Fixed half of a hinge for an incubator's glass inner door. The door weighs 6 kg and hangs on two hinges 480 mm apart, with its centre 334 mm from the pins. One hinge may carry the whole 59 N of weight, plus 41 N sideways.

Datum: the middle of the upright pin's axis. The pin is 5.0 mm thick and 56 mm long under its head, and must not turn in your part. The cabinet's front face lies 12.35 mm behind the axis. Its M4 nuts are 7 mm toward the door's middle, 8 mm above and below the datum.

The moving half turns on the pin with a sleeve 30 mm long and 8.3 mm in diameter, centred on the datum, with a 1 mm washer under it. A rubber seal's edge lies 16 mm toward the door's middle; another seal starts 10.5 mm the other way. Damp air and ethanol wipes. 4,000 a year.

The pin has to be held at both ends, with the moving sleeve between. A single sheet does this: a foot on the cabinet, a right-angle bend and two tongues curled round the pin. It is laser cut from 1.5 mm stainless 304, which stands damp and ethanol.

The curls are 12 mm long and start 16 mm from the middle. That leaves 32 mm for the 30 mm sleeve and its washer. They close to 5.0 mm and grip the pin, so all turning happens in the moving half. Between them the upright web stops 5 mm short of the axis. It stands 2.5 mm to one side, so it clears the sleeve by 1.4 mm.

Across its screw holes the foot has 47 mm of metal. There 41 N × 11.6 mm = 476 N mm gives 27 MPa, far below yield.

The foot is 18 mm wide and ends 2 mm from the seal. Its two 4.5 mm holes leave the screw heads clear of the web.

The model, in CadQuery:

```python
"""Glass hinge post."""

import math

import cadquery as cq

DEPTH = 560
GLASS_Y = 569
GLASS_T = 5
LIGHT, GLASS_PIN, GLASS_HINGE, GLASS_KNUCKLE = 1.5, 5, 56, 30  # sheet of its fittings; pin, hinge and middle knuckle
PLAY = 0.3
PAD_T = 1
GLASS_AXIS = (334, GLASS_Y + GLASS_T + PAD_T - (GLASS_PIN + PLAY) / 2)
FRAME_SCREW_X = 327
LEAF_SCREWS = (-8, 8)

foot, side, half = DEPTH - GLASS_AXIS[1], GLASS_PIN / 2 + LIGHT, GLASS_HINGE / 2
bore = GLASS_PIN / 2
knuckle_start = GLASS_KNUCKLE / 2 + 1
knuckle_length = half - knuckle_start

# Folded sheet; the inside radius is one thickness.
post = (
    cq.Workplane("XY", origin=(0, 0, -half))
    .polyline([
        (-14, foot),
        (side, foot),
        (side, -5),
        (bore, -5),
        (bore, foot + LIGHT),
        (-14, foot + LIGHT),
    ])
    .close()
    .extrude(GLASS_HINGE)
)
post = post.edges(cq.selectors.NearestToPointSelector((side, foot, 0))).fillet(2 * LIGHT)
post = post.edges(cq.selectors.NearestToPointSelector((bore, foot + LIGHT, 0))).fillet(LIGHT)

# Outer knuckles: three quarters of a curl about z, each with its strip down to the sheet.
diagonal = math.sqrt(0.5)
for z in (-half, knuckle_start):
    knuckle = (
        cq.Workplane("XY", origin=(0, 0, z))
        .moveTo(side, -5)
        .lineTo(side, 0)
        .threePointArc((-side * diagonal, side * diagonal), (0, -side))
        .lineTo(0, -bore)
        .threePointArc((-bore * diagonal, bore * diagonal), (bore, 0))
        .lineTo(bore, -5)
        .close()
        .extrude(knuckle_length)
    )
    post = post.union(knuckle)

screws = (
    cq.Workplane("XZ", origin=(0, foot, 0))
    .pushPoints([(FRAME_SCREW_X - GLASS_AXIS[0], z) for z in LEAF_SCREWS])
    .circle(4.5 / 2)
    .extrude(-LIGHT)
)

result = post.cut(screws)
```
